Between a small DC motor and a worm shaft, torque has to pass but thrust must not: the motor's bearings can't take it.

All distances are from the motor's face.
- Motor shaft: 2.3 mm across, 2.0 mm over its flat, ending at 7 mm. The flat begins at 2.3 mm, and a boss 10 mm across stands 2 mm high.
- Worm shaft, of brass: a tang 2 mm thick on a 2.98 mm round, from 7.5 to 11.3 mm. It can shift by about 0.1 mm along its axis.
- A ball bearing begins at 13 mm. From 6.3 mm on, the tunnel is 5.8 mm across.
- Torque: 24 mN m at peak, both ways, at up to 12,000 rpm.
- The two shafts are in line within normal moulding accuracy.
- It must stay on the motor when the worm is pulled out.
- Yearly need: 100,000, two in each robot.

One end grips and the other slides. The motor's end has a D-shaped hole 0.03 mm smaller than the shaft, so it presses on and stays. The worm's end has a slot with 0.12 mm of play on the tang, so the worm can shift without pushing the motor. The play also takes up a small error in line.

I choose acetal because it slides dry on brass and springs enough for the press fit. It is moulded with one pin from each half of the mould, one for each hole.

The body is 8.5 mm long and at most 5 mm across, which leaves 0.4 mm round it in the tunnel. The slot's wall is about 0.7 mm at its thinnest, at the mouth. The tang engages over 3.5 mm. The two holes meet at 7.2 mm, just past the motor shaft's end. Both mouths have a 45 degree lead-in for blind assembly.

The model, in OpenSCAD:

```openscad
// Coupling.

$fn = 96;

BEARING_BORE = 3;
JOURNAL_D = BEARING_BORE - 0.02;
TANG_T = 2;
COUPLING_START = 2.5;
COUPLING_STEP = 7.2;
COUPLING_END = 11;
COUPLING_D = 5;
COUPLING_PLAY = 0.12;
MOTOR_SHAFT_D = 2.3;
MOTOR_SHAFT_FLAT = 2;

eps = 0.01;

// A straight extrusion of an outline between two heights.
module slab(z0, z1) {
    translate([0, 0, z0])
        linear_extrude(height = z1 - z0)
            children();
}

// A drafted boss, or core, that has the diameter d at its tip.
// It can run on past its root by extra.
module post(d, z_root, z_tip, angle = 0.7, extra = 0) {
    high = abs(z_tip - z_root) + extra;
    root = d / 2 + high * tan(angle);
    translate([0, 0, z_root])
        rotate([z_tip < z_root ? 180 : 0, 0, 0])
            translate([0, 0, -extra])
                cylinder(h = high, r1 = root, r2 = d / 2);
}

module double_flat(d, across) {
    intersection() {
        circle(d = d);
        square([d + 1, across], center = true);
    }
}

module single_flat(d, across) {
    intersection() {
        circle(d = d);
        translate([across - d, 0])
            square([d, d + 1], center = true);
    }
}

module shaft_outline() {
    single_flat(MOTOR_SHAFT_D - 0.03, MOTOR_SHAFT_FLAT - 0.03);
}

module tang_outline() {
    double_flat(JOURNAL_D + COUPLING_PLAY, TANG_T + COUPLING_PLAY);
}

// Sits on the flat of the motor's shaft and slides on the worm's tang, so that it passes torque but no thrust.
module coupling() {
    difference() {
        post(COUPLING_D - 0.2, COUPLING_START, COUPLING_END, 0.6);
        union() {
            slab(COUPLING_START - eps, COUPLING_STEP) shaft_outline();
            slab(COUPLING_STEP, COUPLING_END + eps) tang_outline();
            // Joins the two bores where they overlap, and leaves the step between them sharp.
            slab(COUPLING_STEP - eps, COUPLING_STEP + eps)
                intersection() {
                    shaft_outline();
                    tang_outline();
                }
            // Lead-ins at both ends.
            post(MOTOR_SHAFT_D - 0.8, COUPLING_START, COUPLING_START + 0.7, 45, eps);
            post(TANG_T, COUPLING_END, COUPLING_END - 0.7, 45, eps);
        }
    }
}

coupling();
```
